On each elbow and knee of a toy figure, this piece closes one end of the hinge and should look like the hub of a bus wheel. The acetal hinge pin ends in a shoulder 3 mm across, from which a stud rises, 2 mm across and about 2.5 long; a small press is at hand. The piece bears on the shoulder. Just below it an ABS link turns on the pin, with a rubber ring in a groove up to 5.6 mm wide at its mouth, and neither may escape, also when fingers pull sideways with 15 N. Around it is a wheel with a 7.7 mm bore. Four go into every figure: 40,000 a year.

The link rubs on this cap, so it is acetal, which slides well on ABS. At 7.5 mm across it covers the groove's mouth by almost 1 mm all round and turns freely in the wheel.

The stud is pressed down over the cap and becomes the hub's middle boss. Its head needs a seat, so the 2.1 mm hole opens to 4 mm in a countersink. At 90 degrees that would be 0.95 mm deep, more than the cap's 0.8; at 130 degrees it is 0.44 and leaves 0.36 mm of cap on the shoulder. With 15 N on it, the 2 mm stud sees 15 / 3.14 = 4.8 MPa.

Ten studs of 0.55 mm on a 5.1 mm circle and a rim 0.3 mm high make the bus hub. They stand clear of the boss, so the press tool doesn't touch them. The back is flat, and the mould parts there.

The model, in CadQuery:

```python
"""Hub cap."""

import cadquery as cq

STAKE_PLAY = 0.1  # across the pin's stud in the cap's hole, before it is staked
CAP_STUD_D, CAP_SINK_D, CAP_SINK_ANGLE = 2, 4, 130  # the pin's end is staked into the cap's countersink, and forms the hub's boss
HUB_D, HUB_T, HUB_RIM_D, HUB_RIM_H = 7.5, 0.8, 6, 0.3
HUB_BOSS_H = 0.3
STUDS, STUD_D, STUD_CIRCLE = 10, 0.55, 5.1


def hub():
    """A bus wheel's hub with ten studs, on z = 0."""
    r, rim = HUB_D / 2, HUB_T + HUB_RIM_H
    disc = (
        cq.Workplane("XZ")
        .polyline([(0, 0), (r, 0), (r, rim), (r - 0.3, rim), (HUB_RIM_D / 2, HUB_T), (0, HUB_T)])
        .close()
        .revolve(360, (0, 0), (0, 1))
    )
    studs = (
        cq.Workplane("XY", origin=(0, 0, HUB_T))
        .polarArray(STUD_CIRCLE / 2, 0, 360, STUDS)
        .circle(STUD_D / 2)
        .extrude(HUB_BOSS_H)
    )
    return disc.union(studs)


cap = (
    hub()
    .copyWorkplane(cq.Workplane("XY", origin=(0, 0, HUB_T)))
    .pushPoints([(0, 0)])
    .cskHole(CAP_STUD_D + STAKE_PLAY, CAP_SINK_D, CAP_SINK_ANGLE, HUB_T)
)

result = cap
```
